- Links an air cylinder's rod to the two finger levers of a gripper, through two rollers.
- Datum: midway between the rollers; z forward, x across, y along the rollers.
- Rollers: 3 x 15.8 mm, hardened, at x ±5.75, free to turn.
- Levers: 8 mm thick, one from each side. They surround the rollers and dip to z -4.4 as they swing.
- Rod: 6 mm, shoulder at z -10, M4 end 5.3 long. A 2 mm key must reach that end from the front.
- Housing: pocket 16.4 thick, 17.5 wide at the rollers and 14 behind z -3.7. At the ends of travel its floor is at z -11.7 and its front face at z 3.6.
- Load: 104 N pull, 121 N push. In a grip, each lever presses its roller with up to 104 N, 60 degrees off the z axis. A knock on one finger presses its roller with 306 N.
- Greased, 60 cycles a minute, 1,000 pieces a year.

Two levers must pass between the roller supports, so the joint is a fork: two 2 mm cheeks, 9.4 mm apart, on an 8 mm wide stem. The levers get 0.7 mm on each side, and the floor at z -4.7 clears their tips.

Each cheek is one plate across both rollers. The levers press sideways with 104 x sin 60° = 90 N each, in opposite directions, and the plate takes both without loading the rod.

The rollers turn in the cheeks, each hole carrying up to 306 / 2 = 153 N on about 3 x 1.7 mm, or 30 MPa. This is a rubbing joint, so the piece is milled from 16MnCr5, its ears case-hardened and the holes ground in line, 0.04 mm over the roller. The ears are 5.5 mm across, which leaves 1.2 mm round each hole.

The M4 thread runs through the 5.3 mm stem into the open fork, where the key reaches the rod. Inner edges are chamfered to lead the levers in.

The model, in CadQuery:

```python
"""Forked joint."""

from math import acos, atan2, cos, degrees, hypot, radians, sin, tan
import cadquery as cq

LEAD_IN = 0.3  # chamfer on the cheeks' edges and the roller holes
THREAD_MOUTH = 0.1  # countersink beyond a thread's major radius
PLAY = 0.04
PIVOT_X = 11.75
ROLLER_D = 3
ROLLER_ARM = 6
ROLLER_X = PIVOT_X - ROLLER_ARM
FORK_T, FORK_GAP, FORK_FLOOR, FORK_CORNER, EAR_R = 13.4, 9.4, 4.7, 0.5, 2.75
STEM_W, STEM_L, STEM_BLEND = 8, 5.3, 3.5
ROD_THREAD = 4
SIDES = (1, -1)


def polar(r, angle, centre=(0, 0)):
    return centre[0] + r * cos(radians(angle)), centre[1] + r * sin(radians(angle))


def ear_flank():
    """The right ear's straight underside, in x and z: from the stem's blend to the ear's round."""
    ear, root = (ROLLER_X, 0), (STEM_W / 2, -FORK_FLOOR)
    angle = degrees(atan2(root[1], root[0] - ROLLER_X) + acos(EAR_R / hypot(root[0] - ROLLER_X, root[1])))
    return polar(STEM_BLEND * tan(radians(-angle / 2)), angle + 90, root), polar(EAR_R, angle, ear)


def joint_outline(offset=0):
    """Two ears on a stem, in x and z."""
    foot, touch = ear_flank()
    bottom = -FORK_FLOOR - STEM_L
    blend_z = -FORK_FLOOR - hypot(foot[0] - STEM_W / 2, foot[1] + FORK_FLOOR)
    return (
        cq.Workplane("XZ")
        .workplane(offset=offset)
        .moveTo(-STEM_W / 2, bottom)
        .lineTo(STEM_W / 2, bottom)
        .lineTo(STEM_W / 2, blend_z)
        .tangentArcPoint(foot, relative=False)
        .lineTo(*touch)
        .threePointArc((ROLLER_X + EAR_R, 0), (ROLLER_X, EAR_R))
        .lineTo(-ROLLER_X, EAR_R)
        .threePointArc((-ROLLER_X - EAR_R, 0), (-touch[0], touch[1]))
        .lineTo(-foot[0], foot[1])
        .tangentArcPoint((-STEM_W / 2, blend_z), relative=False)
        .close()
    )


# Two cheeks, with a lead-in on the inside too
cheek = (
    joint_outline(FORK_GAP / 2)
    .extrude((FORK_T - FORK_GAP) / 2)
    .faces("|Y")
    .edges()
    .chamfer(LEAD_IN)
)

# The stem between them
stem_bottom = -FORK_FLOOR - STEM_L
below_ears = cq.Workplane("XY", origin=(0, 0, stem_bottom)).box(
    2 * PIVOT_X, FORK_T, ear_flank()[0][1] - stem_bottom, centered=(True, True, False)
)
stem = joint_outline().extrude(FORK_GAP / 2 + LEAD_IN, both=True).intersect(below_ears)

# The fork takes both finger levers
slot = cq.Workplane("XY").box(2 * PIVOT_X, FORK_GAP, 2 * FORK_FLOOR).edges("|X").fillet(FORK_CORNER)
joint = cheek.union(cheek.mirror("XZ")).union(stem).cut(slot)

for face in SIDES:
    joint = (
        joint.copyWorkplane(cq.Workplane(cq.Plane((0, face * FORK_T / 2, 0), (1, 0, 0), (0, face, 0))))
        .pushPoints([(side * ROLLER_X, 0) for side in SIDES])
        .cskHole(ROLLER_D + PLAY, ROLLER_D + PLAY + 2 * LEAD_IN, 90, depth=FORK_T / 2)
    )

joint = (
    joint.copyWorkplane(cq.Workplane(cq.Plane((0, 0, stem_bottom), (1, 0, 0), (0, 0, -1))))
    .pushPoints([(0, 0)])
    .cskHole(ROD_THREAD, ROD_THREAD + 2 * THREAD_MOUTH, 90, depth=STEM_L)
)

result = joint
```
